This is the wheel rim of a small rover, between a bought tyre and a bought stub axle. Positions are along the axle from the tyre's middle, negative toward the truck.

- Tyre: 162 × 105 mm, for a 68 mm seat, glued on. Its beads sit inside 73 mm lips, 92 mm apart over all.
- Stub: 6 mm in diameter up to -7.5, then M5 for a lock nut.
- Hub bearing: the inner ring's face is at -16.7 and 8.2 mm across. Only this ring may be clamped.
- Drive: a cross pin 2 mm thick and 10 mm long at -15.4, loose enough to need keeping in. Torque 1.4 N·m.
- Steering parts reach inside the rim, out to a radius of 31.8 mm at -45.
- Load 44 N; eight rims yearly.

Steering parts inside and a tyre seat outside leave only a thin shell between them. The bore is 64.5 mm, about 0.4 mm clear of the steering, and the wall under the 68 mm seat is 1.75 mm. I turn it from 6061, from both sides.

A disc 3 mm thick joins the shell to a 15 mm hub, its outer face at -7. That is 0.5 mm past the stub's shoulder, so the nut clamps the hub and not the shoulder.

The hub's inner end steps down to 8 mm for its last 0.8 mm and so touches only the bearing's inner ring.

A milled slot, 2.05 mm wide, takes the drive pin. Its closed ends keep the pin in, and its floor stays 0.5 mm clear, so no clamping force goes through the pin. At 1.4 N·m each side of the slot carries about 175 N. The pin is round and the slot's wall flat, so they meet along a line at most 2 mm long, where the elastic peak would be 1270 MPa or more. The slot's 0.05 mm of play also lets the pin turn by 0.3°, so its ends touch first. 6061 yields at 276 MPa, so the wall gives until it bears at about three times that, on a strip about 1.3 mm long that widens to 0.2 mm at the pin's end. The dent there is about 0.007 mm deep, which is still little beside the play.

The model, in CadQuery:

```python
"""Rim. +z points away from the truck."""

import cadquery as cq

RUN = 0.03
TRACK = 310
RIM_D, RIM_LIP, RIM_W, RIM_BORE = 68, 73, 92, 64.5
RIM_DISC, RIM_DISC_T, RIM_BOSS_D = -7, 3, 15  # outer face of the disc from the wheel's middle
END_FLOAT = 0.2
KINGPIN_X = 110
KNUCKLE_L = 27
STUB_D = 6
DRIVE_PIN_X = 29.6
DRIVE_PIN_L = 10
DRIVE_SLOT = 2.05
HUB_FLANGE = 1.1
HUB_END = KNUCKLE_L + HUB_FLANGE + END_FLOAT
RIM_BOSS = KINGPIN_X + HUB_END - TRACK / 2
RIM_SLOT = KINGPIN_X + DRIVE_PIN_X + 1.5 - TRACK / 2


def turned(*points):
    """Half section (radius, z) of a round piece."""
    return cq.Workplane("XZ").polyline(points).close()


half, seat, lip, bore, back = RIM_W / 2, RIM_D / 2, RIM_LIP / 2, RIM_BORE / 2, RIM_DISC - RIM_DISC_T
rim = turned(
    ((STUB_D + RUN) / 2, RIM_BOSS), (4, RIM_BOSS), (4, RIM_BOSS + 0.8), (RIM_BOSS_D / 2, RIM_BOSS + 0.8),
    (RIM_BOSS_D / 2, back), (bore, back), (bore, 1 - half), (bore + 1, -half), (lip, -half), (lip, 2 - half),
    (seat, 2 - half), (seat, half - 2), (lip, half - 2), (lip, half), (bore + 1, half), (bore, half - 1),
    (bore, RIM_DISC), ((STUB_D + RUN) / 2, RIM_DISC),
).revolve(360, (0, 0, 0), (0, 1, 0))

# the slot's ends keep the drive pin in, and its floor stays clear of it
slot = (
    cq.Workplane("XY")
    .workplane(offset=RIM_BOSS)
    .slot2D(DRIVE_PIN_L - 0.2 + DRIVE_SLOT, DRIVE_SLOT, 90)
    .extrude(RIM_SLOT - RIM_BOSS)
)
rim = rim.cut(slot)

result = rim
```
